Three motor leads, each 1.55 mm in diameter, leave a conveyor roller through the 6 mm bore of its standing steel shaft and bend away to terminals up to 40 mm past the tip; this part keeps their insulation off the shaft's edge. The shaft's end face is 10.4 mm across, and whatever sits on it must follow the shaft through a rail hole made for a hexagon 11.1 mm across flats. Inside the bore, sealing resin starts 6 mm from the tip and is still wet when the part goes in; the resin takes any pull on the leads, the surroundings are -10 to 40 °C with dust and splashes, and the yearly need is 20,000.

Leads that bend over a steel edge need something soft between, so I mould this in NBR rubber.

The shank is 6.1 mm in a 6 mm bore, so it holds itself while the resin sets. It is 6 mm long, which brings its end to the resin, and its last millimetre tapers to find the bore.

The head covers the edge. At 10 mm it stays inside the shaft's 10.4 mm end face, so it doesn't catch when the shaft is pushed through the rail. It is 3 mm high and narrows toward the outside.

One round hole for all three leads would leave large gaps between them. Instead the hole has three lobes of 1.55 mm that run into each other at the centre, so each lead lies in its own place. About 1.3 mm of rubber remains between a lead and the bore.

The mould parts under the head, at its widest point.

CAD program (CadQuery, mm):

```python
"""Grommet. It keeps the leads off the shaft's edge, each in a lobe of its hole."""

from math import sqrt
import cadquery as cq

ROUND = 1
CHAMFER = 0.5
LEAD = 1
LEAD_BORE = 6
GROMMET_D, GROMMET_H, GROMMET_TIP = 10, 3, 5.5
GROMMET_IN = 6
GROMMET_SQUEEZE = 0.05
LEAD_D = 1.55
PHASES = 3
FLOAT = 0.1


def leads():
    """The three leads, side by side."""
    r = (LEAD_D + FLOAT) / sqrt(3)
    return (
        cq.Workplane("XY")
        .circle(r)
        .extrude(GROMMET_IN, both=True)
        .polarArray(r, 0, 360, PHASES)
        .circle(LEAD_D / 2)
        .extrude(GROMMET_IN, both=True)
    )


shank = LEAD_BORE / 2 + GROMMET_SQUEEZE
grommet = (
    cq.Workplane("XZ")
    .polyline([
        (0, -GROMMET_H), (GROMMET_TIP / 2, -GROMMET_H), (GROMMET_D / 2, -LEAD), (GROMMET_D / 2, 0),
        (shank, 0), (shank, GROMMET_IN - LEAD), (shank - CHAMFER, GROMMET_IN), (0, GROMMET_IN)])
    .close()
    .revolve(360, (0, 0, 0), (0, 1, 0))
    .edges("%CIRCLE")
    .filter(lambda e: e.Center().z < -LEAD / 2)
    .fillet(ROUND)
    .cut(leads())
)

result = grommet
```
